A flat aluminium press bar pushes small parts into painted housings through five round buttons. If a housing's back bulges between the buttons, it may touch the bar, and the paint must survive that. We need a soft face for the bar.

Measure from the middle of the bar's front, which is 850 x 85 mm. The buttons sit at x = -394, -134, -39, 30 and 155, all at z = -14. Each has a 20 mm spigot that must seat on the bare metal, and a 48 mm flange in front. The spigots will be turned as long as your facing is thick. Four flush screw heads, 18 mm across, at x = ±410 and z = 17 and -30 should be covered.

The buttons take the press force. Expect traces of oil. Twelve a year.

I choose NBR rubber because it stands oil, and 5 mm of it gives under a bulge without marking paint.

The sheet is 842 x 79, so it stays 4 mm inside the bar's ends and 3 mm inside its long edges. Nothing then catches an edge and peels it. It runs unbroken over the four screw heads.

Five holes of 20.5 mm let the spigots through to the metal with a quarter of a millimetre to spare. That matters: if the buttons stood on rubber, they would sink under load and press to different depths. Their 48 mm flanges hide the holes and hold the sheet down round them. Glue holds the rest.

For twelve a year a cutting die wouldn't pay, so outline and holes are water-jet cut from sheet in one pass. A laser would char the rubber, and soot from its edges would mark the paint. The corners have a 2 mm radius.

The model, in CadQuery:

```python
"""Bar facing."""

import cadquery as cq

FACING = (842, 79, 5)
FITTING_XS = (-394, -134, -39, 30, 155)
FITTING_Z = -14
FITTING_SPIGOT = 20

size = FACING[:2]
thickness = FACING[2]
radius = 2

outline = (
    cq.Sketch()
    .rect(*size)
    .vertices()
    .fillet(radius)
    .reset()
    .push([(x, FITTING_Z) for x in FITTING_XS])
    .circle((FITTING_SPIGOT + 0.5) / 2, mode="s")
    .reset()
)

result = cq.Workplane("XZ").placeSketch(outline).extrude(thickness)
```
